Four of these hang a gripper under a robot's tool adapter. Datum: the adapter's underside. The gripper's deck lies 114 below it. The four positions are (±71, ±36), and both plates have round recesses there, 36 H7 and 2 deep, each with a hole for an M16 screw at its centre. The gap between the plates must stay open for hoses and a valve. In the fastest swing the hanging carton pulls or pushes up to 13 kN on one pillar and 0.7 kN sideways. The robot lifts this mass on every cycle. The gripper gets swapped now and then. 800 a year.

I fill the recesses: 35.94 across, a sliding fit in 36 H7. With that play they only place the pillars, and the friction of the clamped ends takes the side force. A screw tightened to 60 kN still leaves 47 kN of clamping under the 13 kN pull, and at a friction of 0.15 that holds 7 kN against 0.7. The length is 114 plus 2 at each end, 118 in all, and the four must match so that the deck hangs square.

The weakest section is at the threads, where the round keeps 813 mm² outside the M16. There 13 kN gives 16 MPa, and 0.7 kN over half the gap bends it by another 9 or so. Aluminium carries that easily at a third of steel's weight, so I use 6061-T6.

Each end has an M16 thread 32 deep, twice the screw's diameter, because aluminium threads need the length when a gripper is swapped. The two holes leave solid metal between them.

Turned bar with two tapped ends is quick to make at 800 a year. Both ends are alike, so it can't be fitted wrongly. It is anodised.

CAD program (CadQuery, mm):

```python
"""Gripper pillar, drawn on its own axis. z = 0 is the adapter's upper face, 16 above its underside, the brief's datum."""

import math
import cadquery as cq

SLIP = 0.06  # a pilot is this much under its bore
PITCH = 2  # M16, ISO 261, coarse
DRILL_POINT = 0.5 / math.tan(math.radians(59))  # height of a 118 degree point, times the diameter

EDGE = 0.5
ADAPTER_START = -16
PILLAR_D = 36
PILLAR_RECESS = 2
DECK_TOP = -130
PILLAR_START = DECK_TOP - PILLAR_RECESS
PILLAR_END = ADAPTER_START + PILLAR_RECESS
SCREW = 16
DEPTH = 32


def tapped(d, depth, pitch):
    """The hole as drill and tap leave it, down from z = 0."""
    core = d - pitch
    floor = depth + 3 * pitch
    return (
        cq.Workplane("XZ")
        .polyline([
            (0, 0),
            (d / 2, 0),
            (d / 2, -depth),
            (core / 2, -depth),
            (core / 2, -floor),
            (0, -floor - core * DRILL_POINT),
        ])
        .close()
        .revolve(360, (0, 0), (0, 1))
    )


hole = tapped(SCREW, DEPTH, PITCH)

pillar = (
    cq.Workplane("XY", origin=(0, 0, PILLAR_START))
    .circle((PILLAR_D - SLIP) / 2)
    .extrude(PILLAR_END - PILLAR_START)
    .edges("%CIRCLE")
    .chamfer(EDGE)
    .cut(hole.translate((0, 0, PILLAR_END)))
    .cut(hole.rotate((0, 0, 0), (1, 0, 0), 180).translate((0, 0, PILLAR_START)))
)

result = pillar
```
